Where a copper terminal stem leaves the top of its porcelain on our oil-filled transformer, something has to stop the oil that stands in the gap between them. That is the part wanted here.

The stem is smooth at this point and 48 mm in diameter. The porcelain's bore is 52 mm and opens at the top in a cone, 58 mm wide at the mouth and 3 deep. A brass cap comes down over the stem. Its underside has a cone too, 66 mm wide at the mouth, 57 at the roof and 8 deep. When the cap's nut is tight, cap and porcelain must still be 2 mm apart, so that metal never presses on ceramic.

The seal should also centre the stem. Oil pressure is up to 35 kPa, oil temperature up to 100 °C, cold limit -25 °C. We need 800 a year.

Rubber hardly changes volume, so the ring must have just as much of it as the space holds when the cap is 2 mm off the porcelain. The two cones and the gap between them, less the stem, come to 14.3 cm³. A ring 47 inside, 61 outside and 12 high has π/4 × (6.1² - 4.7²) × 1.2 = 14.3 cm³. It fills the cones just as the cap reaches its place. It doesn't stop the cap there, though: the gap is open outward and the porcelain's bore downward, and a nut driven on would press rubber out through both until brass met ceramic. So the nut is turned only until the gap, measured at the cap's rim, is down to 2 mm.

The bore is 1 mm under the stem, so the ring already grips before the nut is turned. At 61 mm it enters the cap's 66 mm mouth but is wider than the 57 mm roof, so the cone wedges it inward onto the copper. The lower cone is only 58 mm wide at its mouth, so the ring first stands on the porcelain's top round it; the nut then presses rubber down into the cone, and that centres the stem.

Nitrile rubber stands the hot mineral oil. The section is a plain rectangle, so rings are cut off a tube and need no mould. The cones do the shaping.

CAD program (FreeCAD, mm):

```python
"""LV seal. Drawn free; squeezed, it fills both cones while the cap still stands off the porcelain"""

import FreeCAD as App
import Part
from FreeCAD import Vector

STEM_SEAL_TIGHT = 1  # the bore is so much under the stem
LV_STEM_D = 48
LV_SEAL_D = 61
LV_SEAL_H = 12
bore = LV_STEM_D - STEM_SEAL_TIGHT
outside = LV_SEAL_D
height = LV_SEAL_H

result = Part.makeCylinder(outside / 2, height).cut(Part.makeCylinder(bore / 2, height))
Part.show(result)
```
